An aircraft's camera sits in a ball that tilts from 20° up to 110° down between two arms, and this is the ball's left half, split at the middle plane. From the ball's centre, the left arm's inner face is 44 mm out and the yoke behind, all of it above the centre's level, leaves a radius of 54 mm; a bearing of 13 mm diameter and 5 mm width must be bonded in on the tilt axis, flush at 43 mm. The camera's side is 19 mm out, with M3 threads 17.5 mm forward and down, and the same aft and up. Half of each window lies here: 32 mm across, looking 7° up with its inner face at 47.5 mm, and 24 mm across, looking 36° down at 52 mm, both 2 mm thick. The load is a few newtons, outdoors.

A thin shell with seats in four directions suits sintered PA12; the load is small and the tilt motor gains from low mass. It is painted, with the bearing seat masked.

The sphere has a radius of 53 mm and a wall of 1.4 mm, which leaves 1 mm to the yoke. It is cut flat at 43 mm, 1 mm short of the arm. Behind the flat, an 18 mm boss takes the bearing in a 13.2 mm bore, so that adhesive makes the fit and the printed bore needn't be exact.

Two 9 mm columns reach in to the camera's side. Their screws sit deep in 6.4 mm holes with 2 mm under each head, so short M3 screws will do and no head stands proud of the ball.

The lower window lies too near the surface for a seat in the wall, so a raised ring surrounds it. The ring reaches 58 mm from the centre, more than the yoke leaves, but with the ball tilted 110° down its upper edge is still 19° below level behind, clear of the yoke. Splitting both seats at the middle plane lets the windows be put in before the ball is closed.

The model, in FreeCAD:

```python
"""Left ball half."""

import math
import FreeCAD as App
import Part
from FreeCAD import Vector

SHELL = 1.4
GLUE = 0.1
BALL_R = 53
BALL_FLAT = 43
WINDOWS = [(-7, 32, 47.5), (36, 24, 52)]  # degrees below level, diameter, distance from the centre
CAMERA_W = 38
CAMERA_SCREW = 17.5
SIDES = (-1, 1)


def polar(r, angle):
    return r * math.cos(math.radians(angle)), r * math.sin(math.radians(angle))


def ball(r):
    """A sphere about the origin with its poles on the y axis."""
    return Part.makeSphere(r).rotated(Vector(0, 0, 0), Vector(1, 0, 0), 90)


def block(x0, x1, y0, y1, z0, z1):
    """A box between these faces."""
    corner = Vector(min(x0, x1), min(y0, y1), min(z0, z1))
    return Part.makeBox(abs(x1 - x0), abs(y1 - y0), abs(z1 - z0), corner)


def rounds(starts, way, d, length):
    """Round bosses that run from each start along way."""
    return [Part.makeCylinder(d / 2, length, Vector(start), Vector(way)) for start in starts]


def holes(shape, starts, way, d, length):
    for tool in rounds(starts, way, d, length):
        shape = shape.cut(tool)
    return shape


CAMERA_SCREWS = [(s * CAMERA_SCREW, s * CAMERA_SCREW) for s in SIDES]


def gaze(down):
    """Forward, so many degrees below level."""
    return Vector(-polar(1, down)[0], 0, -polar(1, down)[1])


side = -1

room = ball(BALL_R - SHELL)
room = room.cut(block(-BALL_R, BALL_R, side * (BALL_FLAT - SHELL), side * BALL_R, -BALL_R, BALL_R))
room = holes(room, [(x, side * CAMERA_W / 2, z) for x, z in CAMERA_SCREWS], (0, side, 0), 9, BALL_R)
room = holes(room, [(0, 6.5 - BALL_FLAT, 0)], (0, -1, 0), 18, BALL_R)
for down, d, at in WINDOWS:
    room = holes(room, [gaze(down) * (at - 2.5 - 3 * (at > BALL_R - 2))], gaze(down), d + 4, 12)

half = ball(BALL_R)
half = half.fuse(rounds([gaze(WINDOWS[1][0]) * (BALL_R - 6)], gaze(WINDOWS[1][0]), WINDOWS[1][1] + 4, 9)[0])
half = half.removeSplitter()
half = half.cut(room)
for down, d, at in WINDOWS:
    half = holes(half, [gaze(down) * 40], gaze(down), d - 2.4, 20)
    half = holes(half, [gaze(down) * (at - GLUE)], gaze(down), d + 2 * GLUE, 2 + 2 * GLUE)
half = half.common(block(-2 * BALL_R, 2 * BALL_R, 0, side * BALL_FLAT, -2 * BALL_R, 2 * BALL_R))
half = holes(half, [(x, side * CAMERA_W / 2, z) for x, z in CAMERA_SCREWS], (0, side, 0), 3.4, BALL_R)
half = holes(half, [(x, side * (CAMERA_W / 2 + 2), z) for x, z in CAMERA_SCREWS], (0, side, 0), 6.4, BALL_R)
half = holes(half, [(0, -BALL_FLAT, 0)], (0, 1, 0), 13 + 2 * GLUE, 5)  # the 686 bearing is bonded in
half = holes(half, [(0, -BALL_FLAT, 0)], (0, 1, 0), 10, 7)

result = half.removeSplitter()
Part.show(result)
```
